- A split tube keeps falling stone off a turning cardan shaft inside a vibrating screen. This part joins one end of one tube half to a drum's end plate.
- Datum: the shaft's axis.
- Tube half: 210 mm inside, 222.7 mm outside, covered to a radius of 117.4 mm. The joint is a vertical plane, with an 8 mm bar along each edge.
- End plate: flat, with M12 threads on a 262 mm circle, at the horizontal and every 60 degrees from it. Screws have 19.5 mm washers and go in from the tube's side.
- Each half comes away sideways, past the shaft.
- A hatch cover on the end plate starts at a radius of 152 mm and must open with the tube bolted up.
- Load: a quarter of the 56 kg tube at 5.2 g, or 14 x 51 = 0.7 kN.
- Wet, abrasive dust.
- 160 a year.

Since each tube half has to leave sideways past the shaft, its flange can only be half a ring. I laser-cut it from 9.53 mm S235 plate and weld it to the end of the shell.

The bore is 210 mm, flush with the tube, so the flange butts on the shell's whole 6.35 mm wall and nothing juts in toward the shaft.

The outside is 300 mm. That stops 2 mm short of the hatch cover, so the hatch opens without touching the tube, and leaves 12 mm of plate outside each screw hole.

Each half has three 13.5 mm holes, at the horizontal and 60 degrees above and below. None falls on the joint; the nearest is 30 degrees away. On the 262 mm circle the washers clear the covered tube by about 4 mm. The 0.7 kN load shares out to less than 0.25 kN a screw.

The part in CadQuery (millimetres):

```python
"""Tube flange."""

import cadquery as cq

TUBE_ID = 210
TUBE_FLANGE_D = 300
TUBE_FLANGE_T = 9.53
TUBE_PCD = 262
TUBE_SCREWS = 6
CLEAR = {6: 6.6, 8: 9, 10: 11, 12: 13.5, 16: 17.5, 20: 22}

flange = (
    cq.Workplane("XY")
    .circle(TUBE_FLANGE_D / 2)
    .circle(TUBE_ID / 2)
    .polarArray(TUBE_PCD / 2, 0, 360, TUBE_SCREWS)
    .circle(CLEAR[12] / 2)
    .extrude(TUBE_FLANGE_T / 2, both=True)
)

# Keep the half on the +X side
half = cq.Workplane("XY").box(
    TUBE_FLANGE_D, 2 * TUBE_FLANGE_D, 2 * TUBE_FLANGE_T, centered=(False, True, True)
)

result = flange.intersect(half)
```
